Please design the port that carries the pressure gauge on the back of a plasma cleaner's vacuum chamber. All positions count from the outer face of the chamber's back plate.

- Back plate: 6061 aluminium, 12 mm thick, with a 20.1 mm bore. On its inner face a groove leaves a lip 2 mm wide round the bore.
- Gauge: KF16, with its face 30 mm out from the plate. The flange is 30 mm across, 3 mm thick at the rim, with a 15° clamping cone behind. The centring recess is 17.2 mm wide and 2.5 mm deep.
- Load: gauge, clamp and plug weigh 0.2 kg, with their centre of mass at most 50 mm beyond the port's face.

The chamber is pumped below 0.05 mbar, holds oxygen and CF4 among other gases, and its wall reaches 60 °C. Yearly need: 150.

A leak here would spoil both the vacuum and its reading, so flange and tube are one piece, and the only weld is the one to the back plate. I turn it from 6061-T6, which welds to a plate of the same alloy.

The stub is 42 mm long: 30 mm outside and 12 mm through the plate, so it ends flush with the inner face. There it is welded from inside. Its tube is 20 mm outside and 16 mm inside. That 2 mm wall meets the plate's 2 mm lip, and both melt together, where a solid 12 mm plate would draw the heat away from the thin tube. The gap in the bore stays on the air side and can't feed trapped air into the vacuum.

The gauge hardly loads it: 2 N × 92 mm from its centre of mass to the weld is 184 N·mm, and on a section of 464 mm³ that gives 0.4 MPa.

The part in build123d (millimetres):

```python
"""Gauge stub."""

import math
from build123d import *

KF16 = (30, 17.2, 20, 16)
KF_RIM = 3
KF_RECESS = 2.5
KF_TAPER = 15
WALL = 12
GAUGE_OUT = 30


def turned(*profile):
    """A solid of revolution about z, from points (diameter, z)."""
    with BuildPart() as solid:
        with BuildSketch(Plane.XZ):
            with BuildLine():
                Polyline(*[(d / 2, z) for d, z in profile], close=True)
            make_face()
        revolve(axis=Axis.Z)
    return solid.part


def kf_flange(size, long):
    """A KF flange with its face on z = 0 and its tube up to long."""
    flange, recess, tube, bore = size
    back = KF_RIM + math.tan(math.radians(KF_TAPER)) * (flange - tube) / 2
    return turned((bore, KF_RECESS), (recess, KF_RECESS), (recess, 0), (flange, 0), (flange, KF_RIM), (tube, back), (tube, long), (bore, long))


with BuildPart() as stub:
    add(kf_flange(KF16, GAUGE_OUT + WALL))  # KF16, for the Pirani gauge

result = stub.part
```
